This is the base of a walk-behind glass lifter's welded chassis. 200 a year.

Datum: middle of the front edge, top face; x runs back, y sideways.
- Welded on top: side walls with outer faces at y ±245; two lift-ram lugs at x 605 to 725, y ±26 to 46; two column plates at x 845 to 1005, y ±44 to 59; a front wall at x 0 to 20 and a rear wall at x 837 to 845. Ballast beside the column reaches y ±209.
- Welded underneath: an outrigger lug on each side, at x 110 to 256, from y ±195 outwards.
- Screwed on top: battery rods, M8, at (33, 0) and (413, 0); two pumps, M6, at x 614 and 686, y ±160; two tanks, M8, at x 711 and 819, y ±111.
- A power pack is held from below by M10 screws at (464, 18) and (546, 18).
- The front axle, 180 ahead of the datum, pushes up with 17 kN. The ram pushes down with 37 kN at x 665.
- Weight is welcome here. Hands meet the edges. Dust and light rain.

The axle's 17 kN acts 845 mm ahead of the ram, which makes 14.4 kN m. A plate 490 wide and 40 thick has a section modulus of 130,700 mm³, so it sees 110 MPa even if the walls gave no help. S355 is comfortable with that and welds readily. At 40 mm the plate also weighs about 154 kg, low down, where weight is wanted.

It is plasma-cut in one piece, 1,005 long. Behind the walls the corners taper to the ballast's width of 418 mm, with 30 mm radii.

The thickness lets me tap blind: M8 goes 20 deep and M6 16 deep, so no nuts are needed underneath and no water comes up through the threads. Only the power pack's two 11 mm holes go through. The long edges are broken by 0.4 mm for hands and for the paint.

The model, in FreeCAD:

```python
"""Floor plate. x = 0 is the front axle, 180 ahead of the plate's front edge; z = 0 is the underside, and the top face lies at z = 40."""

import FreeCAD as App
import Part
from FreeCAD import Vector

PITCH = {3: 0.5, 4: 0.7, 5: 0.8, 6: 1, 8: 1.25, 10: 1.5, 12: 1.75, 16: 2, 20: 2.5, 24: 3}  # ISO coarse threads
CLEAR = {3: 3.4, 5: 5.5, 6: 6.6, 8: 9, 10: 11, 12: 13.5, 16: 17.5, 20: 22}  # ISO 273 medium
EDGE_BREAK = 0.4  # chamfer on the long cut edges that a hand meets
FLOOR_T = 40
BODY_X = 180
BODY_Y = 245
FLOOR_CORNER_X, FLOOR_END_X = 1095, 1185
COLUMN_Y = 59
WEIGHT_T = 50
WEIGHT_SLABS = 3
WEIGHT_Y = COLUMN_Y + WEIGHT_SLABS * WEIGHT_T
STRAP_X = (213, 593)
PACK_X = 685
PACK_BOLTS = [(-41, 18), (41, 18)]
PUMP_AT, PUMP_BOLTS = (830, 160), [(-36, 0), (36, 0)]
TANK_AT = (945, 165)
TANK_BOLTS = [(-54, 54), (54, 54)]


def tapped(d, depth):
    """A blind tapped hole under z = 0, with its deeper core hole and the drill's point."""
    core, floor = (d - PITCH[d]) / 2, -depth - 3 * PITCH[d]
    profile = [(0, 0), (d / 2, 0), (d / 2, -depth), (core, -depth), (core, floor), (0, floor - 0.6 * core), (0, 0)]
    face = Part.Face(Part.makePolygon([Vector(r, 0, z) for r, z in profile]))
    return face.revolve(Vector(0, 0, 0), Vector(0, 0, 1), 360)


def tap(shape, d, depth, *places):
    hole = tapped(d, depth)
    return shape.cut([hole.translated(Vector(*p)) for p in places])


def rims(shape):
    """The outline's edges on both faces of the plate, before it has holes."""
    return [e for e in shape.Edges if abs(e.CenterOfMass.z - FLOOR_T / 2) > 1]


FLOOR_M8 = [(x, 0) for x in STRAP_X] + [(TANK_AT[0] + x, s * (TANK_AT[1] - y)) for s in (-1, 1) for x, y in TANK_BOLTS]
FLOOR_M6 = [(PUMP_AT[0] + x, s * PUMP_AT[1] + y) for s in (-1, 1) for x, y in PUMP_BOLTS]
FLOOR_THROUGH = [(PACK_X + x, y) for x, y in PACK_BOLTS]

half = [(BODY_X, BODY_Y), (FLOOR_CORNER_X, BODY_Y), (FLOOR_END_X, WEIGHT_Y)]
points = [Vector(x, -y, 0) for x, y in half] + [Vector(x, y, 0) for x, y in half[::-1]]
plate = Part.Face(Part.makePolygon(points + points[:1])).extrude(Vector(0, 0, FLOOR_T))

# round the upright edges behind the front edge
corners = [e for e in plate.Edges if abs(e.CenterOfMass.z - FLOOR_T / 2) < 1 and e.CenterOfMass.x > BODY_X + 1]
plate = plate.makeFillet(30, corners)
plate = plate.makeChamfer(EDGE_BREAK, rims(plate))

plate = plate.cut([Part.makeCylinder(CLEAR[10] / 2, FLOOR_T + 2, Vector(x, y, -1)) for x, y in FLOOR_THROUGH])
plate = tap(plate, 8, 20, *[(x, y, FLOOR_T) for x, y in FLOOR_M8])
plate = tap(plate, 6, 16, *[(x, y, FLOOR_T) for x, y in FLOOR_M6])

result = plate
Part.show(result)
```
